- Seat for a heavy swivel caster under the frame of a driverless pallet cart.
- Datum: the swivel axis, at the frame's underside; +y points to the cart's nearer end.
- Below: the caster's top plate, 110 mm (x) by 135 mm (y) and 7 mm thick, with four M10 clearance holes on 80 x 105 mm.
- Above: two steel uprights, 5 mm thick, carry the seat and are welded to it. One runs across from y = -80 to -75, the other lengthwise from x = 8 to 13.
- A frame beam begins at y = -80 and runs on toward -y, its underside level with the datum.
- The caster is changed from below, with no access to nuts above.
- Load: 2,900 N steady and 5,100 N for moments, 40 mm off the axis in any direction.
- 200 a year, indoors.

With no access from above, the caster's four holes must be threads in the seat itself. A 10 mm plate gives an M10 x 16 screw, less the caster's 7 mm, 9 mm of engagement. The load's offset makes 5,100 x 0.04 = 204 N m, which pulls a pair of screws 80 mm apart by about 1,300 N each: little for M10.

The outline follows the caster and the uprights. At 116 mm wide it stands 3 mm past the caster on each side, and it reaches y = 70, just past the caster's end. The other end runs to y = -92, so the cross upright stands on full metal and the plate passes 12 mm under the beam. The corners have 8 mm radii.

S235 welds readily to the uprights. The blank is laser-cut and welded first, then tapped, so welding heat can't distort the threads. The whole mount is zinc plated afterwards.

The part in CadQuery (millimetres):

```python
"""Caster plate. z = 0 is at mid-thickness, 5 mm below the brief's datum; the top face lies at the frame's underside."""

from itertools import product as pairs

import cadquery as cq

CASTER_HOLES = list(pairs((-40, 40), (-52.5, 52.5)))
CASTER_PLATE_T = 10
CASTER_PLATE_W, CASTER_PLATE_Y = 116, (-92, 70)  # about the swivel

# About the swivel; its -y end lies under the frame beam
plate = (
    cq.Workplane("XY", origin=(0, sum(CASTER_PLATE_Y) / 2, 0))
    .box(CASTER_PLATE_W, CASTER_PLATE_Y[1] - CASTER_PLATE_Y[0], CASTER_PLATE_T)
    .edges("|Z")
    .fillet(8)
)
holes = (
    cq.Workplane("XY", origin=(0, 0, -CASTER_PLATE_T))
    .pushPoints(CASTER_HOLES)
    .circle(10 / 2)
    .extrude(2 * CASTER_PLATE_T)
)

result = plate.cut(holes)
```
